Two of these tie the side rails of a drone together, one at each end; one design must serve both places. Datum: the part's centre, y across, z up.

- Rail faces: 320 mm apart and 60 mm high. M8 bolts enter each end at z ±19.5 and reach 17 mm in.
- Each arm bends its end by 341 N m about the fore-and-aft axis, equal and opposite at the two ends.
- At the rear, two leads with 13 mm terminals pass at y 0, z ±13.
- Also there: two power plugs, 26 wide × 14 high, pass at y ±104, z 15. Their flanges take M3 screws at z 26.5, 9 mm either side of each plug's middle.
- M5 bolts for a terminal block pass through at y ±62, z 0.
- Outdoor use, wet. 600 a year.

Constant bending with little shear suits two flanges joined by a few posts. I mill the part from 22 mm 6061-T6 plate, 320 × 60, with five windows 46 mm high. The flanges left are 7 mm deep. At an M3 hole, the weakest place, the modulus is 6.0 cm³ and the stress 341 / 6.0 = 57 MPa.

The windows do the cable work too. The middle one, 52 mm wide, passes both leads; the outer ones, 63 mm wide, pass the plugs. A 14 mm post at each side holds the M5 hole.

The last 28 mm at each end stay solid for M8 threads 20 mm deep. In 22 mm plate an M8 bolt has 7 mm of metal on either side. The M3 threads sit in the middle of the upper flange. Drilling both copies alike costs a few unused holes and saves a second part.

The part in build123d (millimetres):

```python
"""Crossmember. The brief's y and z are x and y here; z points forward, out of the face with the M3 threads."""

from math import radians, tan
from build123d import *

RAIL_H = 60
RAIL_W = 30
RAIL_V = 175
RAIL_IN = RAIL_V - RAIL_W / 2
SEAT_BOLT_W = 19.5
CROSS_T = 22
CROSS_WINDOWS, CROSS_WINDOW_H, CROSS_WINDOW_R = ((-132, -69), (-55, -32), (-26, 26), (32, 55), (69, 132)), 46, 7
CROSS_TAP = 20
BUS_BOLT = 62
REAR_PLUG_AT = (104, 15)
REAR_PLUG_SCREW = (9, 11.5)
PITCH = {3: 0.5, 4: 0.7, 5: 0.8, 6: 1, 8: 1.25, 10: 1.5}
CLEAR = {3: 3.4, 4: 4.5, 5: 5.5, 6: 6.6, 8: 9}
DOWN = (Align.CENTER, Align.CENTER, Align.MAX)


def facing(origin, z, x=None):
    return Location(Plane(origin, x_dir=x, z_dir=z))


def rounded_outline(corners):
    """A sketch through (x, y) or (x, y, radius) corners."""
    with BuildSketch(mode=Mode.PRIVATE) as sketch:
        Polygon(*[c[:2] for c in corners], align=None)
        for c in corners:
            if len(c) > 2:
                fillet(sketch.vertices().sort_by_distance((*c[:2], 0))[0], c[2])
    face = sketch.sketch.face()
    return face if face.normal_at().Z > 0 else -face


def spun(profile):
    """An (r, z) profile turned about Z."""
    return Solid.revolve(Plane.XZ * rounded_outline(profile), 360, Axis.Z)


def cone_of(d):
    return d / 2 / tan(radians(59))


def drill(places, d, depth):
    """Drilled holes, down the -z of each place."""
    with Locations(*places):
        add(spun([(0, 0), (d / 2, 0), (d / 2, -depth), (0, -depth - cone_of(d))]), mode=Mode.SUBTRACT)


def bore(places, d, depth):
    """Through or flat-bottomed holes, down the -z of each place."""
    with Locations(*places):
        Cylinder(d / 2, depth, align=DOWN, mode=Mode.SUBTRACT)


def tap(places, d, depth):
    """Blind tapped holes: the core is drilled two pitches past the thread."""
    drill(places, round(d - PITCH[d], 1), depth + 2 * PITCH[d])
    bore(places, d, depth)


def on(points, z):
    return [Pos(x, y, z) for x, y in points]


def grid(x, y):
    return [(i * x, j * y) for i in (-1, 1) for j in (-1, 1)]


CROSS_BOLTS = [facing((x, y, 0), (x, 0, 0)) for x, y in grid(RAIL_IN, SEAT_BOLT_W)]
REAR_PLUG_SCREWS = [(s * REAR_PLUG_AT[0] + k * REAR_PLUG_SCREW[0], REAR_PLUG_AT[1] + REAR_PLUG_SCREW[1]) for s, k in grid(1, 1)]

with BuildPart() as member:
    with BuildSketch():
        Rectangle(2 * RAIL_IN, RAIL_H)
        for a, b in CROSS_WINDOWS:
            with Locations(((a + b) / 2, 0)):
                RectangleRounded(b - a, CROSS_WINDOW_H, CROSS_WINDOW_R, mode=Mode.SUBTRACT)
        with Locations((-BUS_BOLT, 0), (BUS_BOLT, 0)):
            Circle(CLEAR[5] / 2, mode=Mode.SUBTRACT)
    extrude(amount=CROSS_T / 2, both=True)
    tap(CROSS_BOLTS, 8, CROSS_TAP)
    tap(on(REAR_PLUG_SCREWS, CROSS_T / 2), 3, 8)

result = member.part
```
